Two tension springs pull a pair of parallel robot rods together, and this piece passes their force round the back of one rod's end. The rod end is 23 mm across. On its far side, 11 mm from the rod's axis, lies an open plastic groove 3.175 mm wide and 19 mm long, in which the piece must rock 41 degrees each way and stay centred. The springs are 13 mm across and hook onto two plastic rollers, 5 mm wide with 2.9 mm bores, which sit 7 mm either side of the rod's centreline and 32 mm from the groove. Each spring pulls 83 N. It has to come off by hand once the springs are unhooked. Plan for 1,800 a year in damp air.

A single bent wire does the whole job: its back is the hinge, its legs pass the rod, and its turned-in ends are the axles for the rollers. There is no pin or weld to fail.

The wire is 3 mm hard-drawn 304. Each spring pulls 6.6 mm inside its leg, so the leg bends under 83 × 6.6 / 2.65 = 207 MPa, which hard-drawn wire carries with room to spare. The rollers' 2.9 mm bores press onto it.

The legs stand 27.2 mm apart between centres, which leaves 0.6 mm each side of the 23 mm rod end. The four bends have a 4 mm radius. Between them the back is straight for 19.2 mm, so the bends themselves centre the wire on the 19 mm groove. The ends stop 7.6 mm apart, just past the rollers. Tumbling takes off the cut burrs before passivating.

The model, in CadQuery:

```python
"""Stirrup."""

import cadquery as cq

WIRE, WIRE_BEND, STIRRUP_HALF, STIRRUP_LEG, STIRRUP_GAP = 3, 4, 13.6, 32, 7.6

path = (
    cq.Workplane("XY")
    .moveTo(-STIRRUP_LEG, STIRRUP_GAP / 2)
    .lineTo(-STIRRUP_LEG, STIRRUP_HALF - WIRE_BEND)
    .tangentArcPoint((-STIRRUP_LEG + WIRE_BEND, STIRRUP_HALF), relative=False)
    .lineTo(-WIRE_BEND, STIRRUP_HALF)
    .tangentArcPoint((0, STIRRUP_HALF - WIRE_BEND), relative=False)
    .lineTo(0, -STIRRUP_HALF + WIRE_BEND)
    .tangentArcPoint((-WIRE_BEND, -STIRRUP_HALF), relative=False)
    .lineTo(-STIRRUP_LEG + WIRE_BEND, -STIRRUP_HALF)
    .tangentArcPoint((-STIRRUP_LEG, -STIRRUP_HALF + WIRE_BEND), relative=False)
    .lineTo(-STIRRUP_LEG, -STIRRUP_GAP / 2)
    .wire()
)

stirrup = (
    cq.Workplane("ZX", origin=(-STIRRUP_LEG, STIRRUP_GAP / 2, 0))
    .circle(WIRE / 2)
    .sweep(path)
)

result = stirrup
```
